A panel instrument sits in a 138 mm square cut-out of a 2 mm steel door, with its bezel on the outside. Something behind must pull it against the door without rattle, on its left and on its right, with at least 10 N each. The back of the instrument's case is flat, 36 mm behind the door's outer face and 68 mm to either side of the centre; at 55 mm from the centre it has a pilot hole for a 2.9 mm tapping screw. Paint and moulding tolerances must not slacken the hold. 1200 are needed a year, two for each door.

A rigid bracket would either rattle or strain the plastic, so this is a leaf spring: an L of 0.5 mm stainless spring steel, 20 mm wide. The foot is screwed to the case and the leg reaches forward to the door. The leg stands 71 mm from the centre, so it lands about 2 mm outside the cut-out's edge.

Free, the leg is 0.6 mm too long. Tightening the screw bends the foot by that much over the 13 mm from the screw's head to the leg. The force is 3EI x 0.6 / L³, about 30 N, and the stress at the head about 500 MPa, which hard 301 takes and soft sheet would not. If tolerances eat half the preload, 15 N remain.

The blank is laser cut and bent once, with an inside radius of 2 mm, four times the thickness, so the hard strip does not crack.

CAD program (OpenSCAD, mm):

```openscad
// Controller clamp. A leaf spring, drawn free: its leg presses on the door's inner face.

$fn = 96;

DOOR_T = 2;
BEZEL = 144;
METER_DEPTH = 36;
METER_CLAMP_X = 55;
METER_CLAMP_T = 0.5;
METER_CLAMP_PRESS = 0.6;
CLEAR = 3.2;  // clearance hole for a 2.9 screw
WIDTH = 20;
eps = 0.01;

t = METER_CLAMP_T;
r = 4 * t;  // inside radius of the bend
leg = BEZEL / 2 - 1;
foot = -METER_DEPTH - t / 2;
top = METER_CLAMP_PRESS - DOOR_T;

function arc(centre, r, from, to, steps = $fn / 4) =
    [for (i = [0 : steps])
        let (a = from + (to - from) * i / steps)
        centre + r * [cos(a), sin(a)]];

// Section of a sheet of thickness t that is bent from the foot up into the leg.
module strip() {
    centre = [leg - r - t / 2, foot + r + t / 2];
    polygon(concat(
        [[METER_CLAMP_X - 7, foot - t / 2]],
        arc(centre, r + t, 270, 360),
        [[leg + t / 2, top], [leg - t / 2, top]],
        arc(centre, r, 360, 270),
        [[METER_CLAMP_X - 7, foot + t / 2]]
    ));
}

difference() {
    rotate([90, 0, 0])
        linear_extrude(WIDTH, center = true)
            strip();

    translate([METER_CLAMP_X, 0, -METER_DEPTH - t - eps])
        cylinder(d = CLEAR, h = t + 2 * eps);
}
```
